Inside a hot end at up to 280 °C, this part holds a steel needle of 1.2 mm outside diameter that leads a 0.4 mm fibre tow down into molten nylon. It drops into a 5 mm hole with a flat floor (z = 0), and a heat break screws down on it at z = 6; below the floor a 3 mm channel leads on, which a 2.5 mm cross channel enters with its upper edge at z = -1.75. No melt may stand still in the channel above that edge, and what creeps up the needle must leave sideways at z = 4, where the block has a 2 mm vent, before it reaches the heat break. Needle and holder are renewed together; 40 a year.

A small stepped bush, turned from 304 in one chucking, which stands the heat and can be furnace-brazed to the steel needle.

The upper part is 4.9 mm across and exactly 6 mm long, so the heat break clamps it against the floor, yet it still drops in and out by hand. Below, a 2.9 mm nose reaches down to z = -1.75. It fills the channel as far as the cross channel's edge, so no pocket is left in which nylon could char.

The 1.25 mm bore leaves 0.05 mm on the diameter for braze. A 2 mm hole crosses the bush at z = 4. The needle ends under it at z = 3, which gives 4.75 mm of brazed length, and creeping melt comes out into the cross hole and, once the bush is turned to face it, the vent. One millimetre of steel remains above the hole, as a seat for the heat break.

CAD program (CadQuery, mm):

```python
"""Needle bush. Carries the needle, and fills the fibre's way down to the cross channel. Melt that creeps up the needle while no tow runs, 0.4 % of the flow, leaves hot by
its cross hole and the block's vent, and never reaches the cold neck."""

import cadquery as cq

HEATER_Y = (-247, -195)
MELT_Y = -210.5
MELT_D = 3
CROSS_D = 2.5
NEEDLE_D = 1.2
THROAT_THREAD = 6.5
SEAT_D, SEAT_LENGTH, OVERFLOW_D, OVERFLOW_DROP = 4.9, 6, 2, 2  # the upper part's diameter and length; the cross hole's diameter, and how far its middle lies under the top


def turned(profile):
    """A piece revolved from (diameter, z) corners."""
    return cq.Workplane("XZ").polyline([(d / 2, z) for d, z in profile]).close().revolve(360, (0, 0, 0), (0, 1, 0))


SEAT_OUTSIDE = [(SEAT_D - 0.2, 0), (SEAT_D, 0.1), (SEAT_D, SEAT_LENGTH - 0.1), (SEAT_D - 0.2, SEAT_LENGTH)]
BUSH_FLOOR, OVERFLOW_Z, BRAZE_GAP = HEATER_Y[1] - THROAT_THREAD - SEAT_LENGTH, SEAT_LENGTH - OVERFLOW_DROP, 0.05
BUSH_NOSE = MELT_Y + CROSS_D / 2 - BUSH_FLOOR
NEEDLE_BUSH_PROFILE = [(NEEDLE_D + BRAZE_GAP, BUSH_NOSE), (MELT_D - 0.1, BUSH_NOSE), (MELT_D - 0.1, 0), *SEAT_OUTSIDE, (NEEDLE_D + BRAZE_GAP, SEAT_LENGTH)]
blank = turned(NEEDLE_BUSH_PROFILE)
overflow = cq.Workplane("XZ", origin=(0, 0, OVERFLOW_Z)).circle(OVERFLOW_D / 2).extrude(SEAT_D, both=True)

result = blank.cut(overflow)
```
